Two polycarbonate arms of a hand tool swing on this pin, which passes through four interleaved lugs and a spring coil of 5.1 mm inside diameter.

The lug holes are 2.0 mm. At each end the hole opens through a 45° cone into a round mouth of 2.5 mm; the cones start 14.2 mm apart, and the outer faces of the lugs are 15.7 mm apart. The lugs have side play, so the arms can slide 0.2 mm closer together along the pin. Nothing may stand proud of those faces, as the tool is held in the hand. Both ends can be reached during assembly.

The arms press on the pin with up to 35 N across its axis and swing up to 43°, 5,000 times. The pin must stay in for good, yet neither squeeze nor spread the lugs, because this plastic crazes under steady stress. Indoor use, no rust. Quantity: 30,000 a year.

Since the plastic may not carry a press fit, the pin has to hold itself at both ends. I make it a semi-tubular rivet of stainless 304, cold headed from wire, which suits 30,000 a year and needs no second piece.

The shank is 1.9 mm and runs free in the 2.0 mm holes. In shear it is hardly loaded: 35 N / 2.84 mm² = 12 MPa.

Head and flared tail are both 2.4 mm across. They overlap the hole by 0.2 mm a side and still enter the 2.5 mm mouths. Their undersides are 45° cones that match the seats. They are set 14.3 mm apart on seats 14.2 mm apart, so 0.1 mm of end play remains and no lug is clamped.

The tail has a 1.4 mm bore, which leaves a 0.25 mm wall that flares easily by a quarter of its diameter. The finished pin is 15.0 mm long and stays below the outer faces even when the arms slide 0.2 mm together. If the pin then shifts toward its head, the outer face lies 14.73 mm from the tail's seat. A head 0.5 mm high would reach 14.3 + 0.5 = 14.8 mm and stand 0.07 mm proud, so I make it 0.3 mm high: its top lies at 14.6 mm, 0.13 mm below the face. If the pin shifts the other way, the tail ends 14.68 mm from the head's seat, 0.05 mm below its face.

CAD program (CadQuery, mm):

```python
"""Hinge pin."""

from math import cos, radians, sin, tan
import cadquery as cq

MOUTH_DEPTH = 0.9
HINGE_HOLE, HINGE_PLAY = 2, 0.1
HINGE_PIN_D = HINGE_HOLE - HINGE_PLAY
PIN_HEAD_D, PIN_HEAD_HEIGHT = 2.4, 0.3  # low enough to stay below the outer face when the arms slide together
TAIL_WALL = 0.25  # the hollow tail is flared in the front mouth, as wide as the head
TAIL_DEPTH, END_PLAY = 0.8, 0.1  # the hollow runs on behind the flare; the punch works to a stop, so that no lug is clamped
HEAD_DEPTH = 16
PIN_GRIP = HEAD_DEPTH - 2 * MOUTH_DEPTH + END_PLAY  # of the hinge pin, from head to flare


def hinge_pin_profile(tail):
    """(radius, z) from the floor of the hollow, round that tail, to the head; the head's cone passes the hole's radius at z = 0."""
    shank, head, floor = HINGE_PIN_D / 2, PIN_HEAD_D / 2, TAIL_DEPTH - PIN_GRIP
    return [(0, floor), (shank - TAIL_WALL, floor), *tail, (shank, shank - HINGE_HOLE / 2),
            (head, head - HINGE_HOLE / 2), (head, PIN_HEAD_HEIGHT), (0, PIN_HEAD_HEIGHT)]


def flared_tail():
    """From the bore round the rim to the shank; the flare lies on the 45 degree cone of the mouth."""
    root, rim = ((d / 2, (HINGE_HOLE - d) / 2 - PIN_GRIP) for d in (HINGE_PIN_D, PIN_HEAD_D))
    inner_root = (root[0] - TAIL_WALL, root[1] - TAIL_WALL * tan(radians(45 / 2)))
    inner_rim = (rim[0] - TAIL_WALL * cos(radians(45)), rim[1] - TAIL_WALL * sin(radians(45)))
    return [inner_root, inner_rim, rim, root]


pin = (
    cq.Workplane("XZ")
    .polyline(hinge_pin_profile(flared_tail()))
    .close()
    .revolve(360, (0, 0, 0), (0, 1, 0))
)

result = pin
```
